In a robot's spring balancer, a 38.1 mm rod slides out through the nose of a cast housing. The guide holds two bronze bushes, 44.45 mm outside and 31.75 mm long, and at the nose a wiper of 48 x 7 mm. Depths count inward from the nose's face. The housing has a recess of 62.5 mm, 5 mm deep, then a 54 mm bore to a depth of 36 mm; behind that lies an open room inside a spring of 150 mm bore. At full stroke the piston's hub comes to a depth of 220 mm, and the rod's eye stands 332 mm outside the nose. Friction and the balancer's overhang put an estimated 300 N sideways on the eye. Grease must last between services in a dusty hall. One per robot, 400 a year.

A side load on a long overhang is a matter of bush spacing. The guide is a tube 184 mm long, which leaves 36 mm to the piston's hub and puts the bushes' middles 145 mm apart. The outer bush then bears 300 x 500 / 145 = 1,030 N, or 0.85 MPa over its bore. Two bushes side by side in the nose would bear several times that.

Between the bushes the bore is 41 mm, which leaves a ring-shaped room of about 20 cm³ round the rod for grease. The wiper's seat, 48 mm wide and 7 mm deep, closes the outer end.

C45 tube is turned and bored. The guide weighs 1.1 kg, and even a tube of just 62 x 41 mm weighs 2.5 kg, so over half of the metal is cut away; from solid bar it would be three quarters. A band of 54.08 mm is shrunk into the 54 mm bore over 31 mm, and a 62 mm flange, 5 mm thick, sets the depth. The rest is 52 mm outside and slips through the bore freely.

CAD program (CadQuery, mm):

```python
"""Rod guide.

z runs along the rod, outward. The nose's face is at z = 352, so a depth of d from it lies at z = 352 - d.
"""

import cadquery as cq

LEAD_IN = 0.6
SHRINK = 0.08  # the band's interference in the housing's bore, on the diameter
CAN_NOSE = 352
ROD_BUSH = (44.45, 31.75)
GUIDE_D, GUIDE_FLANGE, GUIDE_END, WIPER = 54, (62, 5), 168, (38, 48, 7)  # the rod runs in two bushes, far apart in a tube

GUIDE_BUSHES = (GUIDE_END, CAN_NOSE - WIPER[2] - ROD_BUSH[1])

tube, band, flange = (GUIDE_D - 2) / 2, (GUIDE_D + SHRINK) / 2, GUIDE_FLANGE[0] / 2
bush, grease, wiper = ROD_BUSH[0] / 2, 41 / 2, WIPER[1] / 2
band_start, flange_start = CAN_NOSE - 36, CAN_NOSE - GUIDE_FLANGE[1]
grease_start, wiper_start = GUIDE_END + ROD_BUSH[1], CAN_NOSE - WIPER[2]
band_lead = (band - tube) / 2  # half of the band's low step

# The half section, with all outer corners chamfered
outside = [
    (tube - LEAD_IN, GUIDE_END), (tube, GUIDE_END + LEAD_IN),
    (tube, band_start),
    (band - band_lead, band_start), (band, band_start + band_lead),
    (band, flange_start),
    (flange - LEAD_IN, flange_start), (flange, flange_start + LEAD_IN),
    (flange, CAN_NOSE - LEAD_IN), (flange - LEAD_IN, CAN_NOSE),
]
inside = [
    (wiper + LEAD_IN, CAN_NOSE), (wiper, CAN_NOSE - LEAD_IN),
    (wiper, wiper_start),
    (bush + LEAD_IN, wiper_start), (bush, wiper_start - LEAD_IN),
    (bush, GUIDE_BUSHES[1]),
    (grease + LEAD_IN, GUIDE_BUSHES[1]), (grease, GUIDE_BUSHES[1] - LEAD_IN),  # packed with grease between the bushes
    (grease, grease_start + LEAD_IN), (grease + LEAD_IN, grease_start),
    (bush, grease_start),
    (bush, GUIDE_END + LEAD_IN), (bush + LEAD_IN, GUIDE_END),
]

result = (
    cq.Workplane("XZ")
    .polyline(outside + inside)
    .close()
    .revolve(360, (0, 0), (0, 1))
)
```
